A busway plug-in unit slides straight onto its busway and is then clamped to the lower rail at two places. This bracket reaches from the case's rear face to beneath that rail.

Distances are from the case; heights are from the bracket's upper face; x is from its middle.

- Rail: 23 mm wide, with corners of radius 3 mm, near side 96 mm away. It passes over the bracket with 1 mm of play.
- Case: M6 threads at x ±13.5, height −66.
- Stirrup: slid on afterwards from the busway side. Its legs fill 120 to 134 mm, stand 65.3 mm apart inside and 78 mm outside, and must find a stop at 120 mm. Above the bracket its two noses reach in to 112 mm and pull the rail's flange down on the bracket, against the clamp screw's push.
- Clamp screw: pushes up with 1,250 N at 115 mm, x 0. Its 4 mm point must keep the stirrup from slipping off.
- The unit's weight presses the bracket against the rail's near side with 710 N.
- 3,000 a year, for indoor use.

Folded sheet can give the shelf, its stiffening and the stop against the rail in one piece. The bracket is 2.66 mm S355, laser cut, folded and powder coated.

- **Tab:** 30 mm wide, lanced out of the shelf and standing 12 mm above it, with its face at 96 mm against the rail. With 710 N at its tip, 13.3 mm above the middle of the shelf's sheet, it sees 710 × 13.3 / (30 × 2.66² / 6) = 267 MPa. S355 yields at 355 MPa; plain forming steel could bend.
- **Cheeks:** folded down on both sides to stiffen the 134 mm reach. They are about 55 mm deep at the case and 26 mm at the nose, where the stirrup's legs lean on them.
- **Nose:** 64.7 mm wide, so the stirrup slides over it with 0.3 mm on each side.
- **Screw seat:** a 4.2 mm hole at 115 mm takes the clamp screw's point, so the stirrup cannot slide off until the screw is backed out.

CAD program (build123d, mm):

```python
"""Clamp bracket."""

from build123d import *

FRONT = Vector(0, 1, 0)
UP = Vector(0, 0, 1)
REAR = -FRONT
STRONG = 2.66
BAR = 6.35
PLAY = 0.3
CLEAR = 7
RAIL_Y = -96
CLAMP_W = 78
CLAMP_H = 78
CLAMP_REACH = 134
CLAMP_NOSE_H = 26
CLAMP_HOLES = [(-13.5, 0, -66), (13.5, 0, -66)]
STIRRUP_W = 14
STIRRUP_NOSE = 8
DRAW_SCREW_Y = -115
DOG_D = 4


def facing(way, points):
    """Places whose z axis points that way."""
    return [Plane(Vector(point), z_dir=way).location for point in points]


def holes(way, d, points, reach=8):
    """Round holes in the piece being built, to both sides of each point."""
    with Locations(*facing(way, points)):
        Cylinder(d / 2, 2 * reach, mode=Mode.SUBTRACT)


def block(xs, ys, zs, mode=Mode.ADD):
    with Locations((min(xs), min(ys), min(zs))):
        Box(*(abs(b - a) for a, b in (xs, ys, zs)), align=Align.MIN, mode=mode)


def bent(plane, line, thick, span, radius=None):
    """Sheet folded along a middle line, from span[0] to span[1] off the plane."""
    with BuildPart() as sheet:
        with BuildSketch(plane.offset(span[0])):
            with BuildLine():
                FilletPolyline(*line, radius=(radius or thick) + thick / 2)
            trace(line_width=thick)
        extrude(amount=span[1] - span[0], dir=plane.z_dir)
    return sheet.part


mid, corner, side = STRONG / 2, 2 * STRONG, CLAMP_W / 2 - STRONG / 2
shoulder, neck = STIRRUP_W - CLAMP_REACH, CLAMP_W / 2 - BAR - PLAY
cheek, tab = shoulder + STIRRUP_NOSE, RAIL_Y + mid
with BuildPart() as bracket:
    add(bent(Plane.XZ, [(-side, -CLAMP_H), (-side, -mid), (side, -mid), (side, -CLAMP_H)], STRONG, (corner, -cheek - STRONG)))
    with BuildSketch(Plane.YZ):
        Polygon((cheek, -CLAMP_NOSE_H), (cheek, -CLAMP_H), (0, -CLAMP_H), (0, 22 - CLAMP_H), align=None)
    extrude(amount=CLAMP_W, both=True, mode=Mode.SUBTRACT)
    add(bent(Plane.YZ, [(-mid, -CLAMP_H), (-mid, -mid), (cheek, -mid)], STRONG, (corner - CLAMP_W / 2, CLAMP_W / 2 - corner)))
    block((-CLAMP_W / 2, CLAMP_W / 2), (shoulder, cheek), (-STRONG, 0))
    block((-neck, neck), (-CLAMP_REACH, shoulder), (-STRONG, 0))
    for x in (-side, side):  # the stirrup's legs lean on the cheeks
        block((x - mid, x + mid), (shoulder + PLAY, cheek + STRONG), (-CLAMP_NOSE_H, -10))
    # A tab, lanced out of the top, bears on the side of the rail
    for xs in ((-21, -15), (15, 21)):
        block(xs, (RAIL_Y - corner, RAIL_Y + 14), (-STRONG, 0), Mode.SUBTRACT)
    block((-16, 16), (RAIL_Y - STRONG, RAIL_Y + 40), (-STRONG, 0), Mode.SUBTRACT)
    add(bent(Plane.YZ, [(cheek, -mid), (tab, -mid), (tab, 12)], STRONG, (-15, 15)))
    holes(REAR, CLEAR, CLAMP_HOLES)
    holes(UP, DOG_D + 0.2, [(0, DRAW_SCREW_Y, 0)])  # the clamp screw's point keeps the stirrup on

result = bracket.part
```
